In a spring-closed brake, a piston's M6 set screw presses with 6500 N on the middle of a thin friction lining, and this piece spreads the force. The lining is a curved strip 16 mm wide with round ends, its centreline an arc of 93 mm radius running 6.5° to each side of the screw, and a 0.5 mm spring leaf lies between it and this piece, which is glued to the leaf; both sit in a recess at least 17 mm wide that leaves at least 6.5 mm of depth above the leaf. It stays in a dry, dusty workshop and moves less than half a millimetre, and 200 are needed a year.

The lining is soft and the screw's tip is small. Without a stiff plate the force would stay in the middle and crush the lining there. So the plate takes the lining's own outline, about 37 x 16 mm, and brings the pressure down to 6500 N / 539 mm² = 12 MPa.

The plate bends like a beam held in the middle. Each half carries 3250 N, centred 8.5 mm out, which is 27.7 N m. At 6 mm thick the section has 16 x 6² / 6 = 96 mm³, so the stress is about 290 MPa. That is too much for S235 but within C45, which yields at about 340 MPa. A 4 mm plate would see 650 MPa. The recess allows 6.5 mm, so 6 mm leaves 0.5 mm to move.

It is laser-cut from plate, with no holes, and zinc plated against rust.

CAD program (build123d, mm):

```python
"""Shoe plate. z = 0 is the lining's rubbing face, so the plate's underside, on the leaf, lies at z = 4.5; the screw presses on its top at x = y = 0."""

from build123d import *

SHOE_R = 93
SHOE_W = 16
LINING_T = 4
LEAF_T = 0.5
SHOE_PLATE_T = 6
SHOE_ARC = 6.5
UP = (0, 0, 1)
FORE = (1, 0, 0)
FAR = (0, 1, 0)


def spot(x=0, y=0, z=0, way=UP, along=None):
    """A place whose z axis is `way`: out of the face, toward a screw's head."""
    return Location(Plane((x, y, z), x_dir=along or (FAR if abs(way[0]) > 0.9 else FORE if abs(way[0]) < 1e-9 else Vector(FAR).cross(Vector(way))), z_dir=way))


def shoe_outline(place, arc, width=SHOE_W):
    """A curved strip with the middle of its centreline at `place`, and y toward the centre of its arc."""
    with BuildSketch(Plane(place)) as sketch:
        with BuildLine() as line:
            CenterArc((0, SHOE_R), SHOE_R, 270 - arc, 2 * arc)
        SlotArc(line.edge(), width)
    return sketch.sketch


with BuildPart() as plate:
    extrude(shoe_outline(spot(z=LINING_T + LEAF_T), SHOE_ARC), SHOE_PLATE_T)

result = plate.part
```
